- A painted cover for the bare metal arm between the pelvis and the hip of a wearable robot.
- The arm is 44 mm square. Datum: the fore-and-aft axis on which it tilts, at the arm's middle. An M4 thread lies in its top, 72 mm out.
- The pelvis has a flat flank 31 mm out from the axis, up to 50 mm high. Against it the arm tilts 20° up and 15° down.
- At 165 mm out the hip turns 20° each way about an upright axis. The edge of its cover's opening lies 65 mm inward of that axis and 62 mm ahead of it, and the opening's top is 41 mm up. A rubber spring, 28 mm thick, turns with the hip: it lies level at the arm's mid-height, 46 mm inward of that axis, between a lug 78 mm ahead of the axis and the arm's front.
- Indoors, dusty; no load but knocks.
- 10 a year, for left and right.

A channel, open below, drops over the arm from above and needs one screw. It is 66 mm wide with 3 mm walls, and runs from 34 to 96 mm out.

Both neighbours move, and they shape the ends. A square upper corner, 34 mm out and 36 mm up, would come to 34 cos 20° − 36 sin 20° = 20 mm from the axis at full tilt, well inside the pelvis. So that end slants back to 51 mm at the top, which then stays 36 mm out, 5 mm clear. The foot of the slant clears the pelvis by 2 mm.

At 20° of hip turn, the opening's front edge comes to 36 mm from the arm's middle. The cover's side is at 33, so 3 mm remain.

The hip's spring reaches further in. Its inner edge lies 60 mm inward of the upright axis, and at 20° of inward turn it crosses the line of the cover's side at 60 / cos 20° + 33 tan 20° = 76 mm. Sides as long as the top would reach to 165 − 96 = 69 mm, and overlap it by 7 mm. So both sides are cut back to 82 mm out, from below up to a height of 20 mm. That leaves 7 mm beside the spring and 6 mm above it; squeezed from 56 to 38 mm, it bulges by about 5.

The screw stands in a 13 mm post on the arm's top. Alone it doesn't keep the cover from turning: the sides stand 8 mm off the arm, so a knock could turn it until its corner met the pelvis, at 5.5° with the arm level and at 4.5° at full tilt. So each side has a rib inside, 46 to 49 mm out, that ends 0.3 mm from the arm. With the screw's play in its hole the cover can still turn by 1.2°, which brings that corner 0.7 mm nearer to the pelvis; over 1 mm remains. The channel is symmetric front to rear, and one shape serves both sides. It is printed in PA12 powder, filled and painted.

CAD program (FreeCAD, mm):

```python
"""Roll arm cover. A channel over the roll arm; it is open below."""

import math
import FreeCAD as App
import Part
from FreeCAD import Vector

TONGUE = 44
WALL = 3
CLEARANCE = {3: 3.4, 4: 4.5, 5: 5.5, 6: 6.6, 8: 9}


def block(a, b, side, bottom, top, r):
    """A block from a to b along X, with its two long top edges rounded."""
    box = Part.makeBox(b - a, 2 * side, top - bottom, Vector(a, -side, bottom))
    edges = [e for e in box.Edges
             if abs(e.CenterOfMass.z - top) < 1e-6 and abs(abs(e.CenterOfMass.y) - side) < 1e-6]
    return box.makeFillet(r, edges)


def posts(seat, far, spots):
    """A cover's screw posts, from their seat on the link outward."""
    return [Part.makeCylinder(13 / 2, far - seat, Vector(x, y, seat)) for x, y in spots]


def screw_wells(seat, far, spots):
    """Holes for M4 button screws, sunk to leave WALL over the seat."""
    wells = []
    for x, y in spots:
        wells.append(Part.makeCylinder(CLEARANCE[4] / 2, far - seat + 1, Vector(x, y, seat - 1)))
        wells.append(Part.makeCylinder(8.5 / 2, far - seat - WALL, Vector(x, y, seat + WALL)))
    return wells


ROLL_COVER_SCREW = (72, 0)

spots = [ROLL_COVER_SCREW]
ribs = [Part.makeBox(3, 31 - (TONGUE / 2 + 0.3), TONGUE, Vector(46, y, -TONGUE / 2))
        for y in (-31, TONGUE / 2 + 0.3)]  # keep the cover from turning about its screw

cover = block(34, 96, 33, -60, 36, 12)
cover = cover.cut(block(30, 100, 30, -60, 33, 9).cut(ribs + posts(TONGUE / 2, 40, spots)))

# the sides end short of the hip's spring
r = 4
bend = Part.Arc(
    Vector(82, -40, 20 - r),
    Vector(82 + r - r * math.cos(math.pi / 4), -40, 20 - r + r * math.sin(math.pi / 4)),
    Vector(82 + r, -40, 20),
).toShape()
rest = Part.makePolygon([
    Vector(82 + r, -40, 20),
    Vector(96, -40, 20),
    Vector(96, -40, 40),
    Vector(53, -40, 40),
    Vector(34, -40, -4),
    Vector(34, -40, -38),
    Vector(82, -40, -38),
    Vector(82, -40, 20 - r),
])
side = Part.Face(Part.Wire([bend] + rest.Edges))
cover = cover.common(side.extrude(Vector(0, 80, 0)))

cover = cover.cut(screw_wells(TONGUE / 2, 40, spots))

result = cover.removeSplitter()
Part.show(result)
```
